Three motor leads, each 2.2 mm thick, enter a drone's hollow aluminium arm through a slot in its side, and this part keeps them off the cut edges. Taking the slot's centre on the arm's outer face as datum, the slot is 20 mm long along the arm and 7.8 mm high, with 1.6 mm corners, through a 1 mm wall. That face is 10 mm high, and on half the arms a light strip is glued to the face below it. The leads come in at a slant from a motor 41 mm further out and shake with it at about 87 Hz. The wiring space inside must stay free. The craft flies outdoors in dry weather, and 800 are needed a year.

Against vibrating silicone leads I want a softer edge than cut aluminium, so this is PA12, glued in place. At 800 a year, printing from nylon powder avoids paying for a mould.

A 24 × 10 mm flange, 2.5 mm thick, covers the slot with 2 mm to spare at each end and stays within the arm's 10 mm face. The opening is 17 × 6.8 mm, enough for the three leads one above another, 6.6 mm in all. A full collar inside the slot would leave walls of only 0.35 mm along its long sides. I keep just a tongue at each end, 0.95 mm thick and as deep as the 1 mm wall, so nothing stands into the bore. The tongues have 0.3 mm of play in the slot in both directions.

On square edges, leads that slant across them and shake could chafe through their insulation and short to one another or to the metal arm. So the opening's outer rim is rounded to 1 mm, which the 1.6 mm of flange beside it allows, and the edge of each tongue that faces the leads inside the arm to 0.5 mm. The opening's rim on the arm's side, whose long edges are only 0.1 mm from the stacked leads, is rounded to 0.3 mm, which the flange's 0.5 mm overhang at the slot allows. Each tongue stands 0.4 mm back from the opening's end, so that this round runs on past it without a break.

The part in CadQuery (millimetres):

```python
"""Lead bush. Keeps the motor's leads off the edges of the arm's slot; a tongue at each end locates it there."""

import cadquery as cq

TUBE_WALL = 1
LEAD_SLOT = (20, 7.8)
LEAD_SLOT_CORNER = 1.6
BUSH_FLANGE, BUSH_OPENING, BUSH_T, BUSH_PLAY = (24, 10), (17, 6.8), 2.5, 0.3
BUSH_LEDGE = 0.4  # between the opening's end and a tongue: room for the round on the arm's side

flange = cq.Sketch().rect(*BUSH_FLANGE).vertices().fillet(2.5)
tongues = (
    cq.Sketch()
    .rect(LEAD_SLOT[0] - BUSH_PLAY, LEAD_SLOT[1] - BUSH_PLAY)
    .vertices()
    .fillet(LEAD_SLOT_CORNER)
    .reset()
    .rect(BUSH_OPENING[0] + 2 * BUSH_LEDGE, LEAD_SLOT[1], mode="s")
)
opening = cq.Sketch().rect(*BUSH_OPENING).vertices().fillet(1)

bush = (
    cq.Workplane("XY")
    .placeSketch(flange)
    .extrude(BUSH_T)
    .union(cq.Workplane("XY").placeSketch(tongues).extrude(-TUBE_WALL))
    .cut(cq.Workplane("XY").placeSketch(opening).extrude(BUSH_T, both=True))
)

# Rounds for the leads: the opening's outer rim, its rim on the arm's side, and the tongues' inner edges
for z, off, radius in ((BUSH_T, 0, 1), (0, 0, 0.3), (-TUBE_WALL, BUSH_LEDGE, 0.5)):
    x, y = BUSH_OPENING[0] / 2 + off + 0.01, BUSH_OPENING[1] / 2 + 0.01
    rim = cq.selectors.BoxSelector((-x, -y, z - 0.01), (x, y, z + 0.01))
    bush = bush.edges(rim).fillet(radius)

result = bush
```
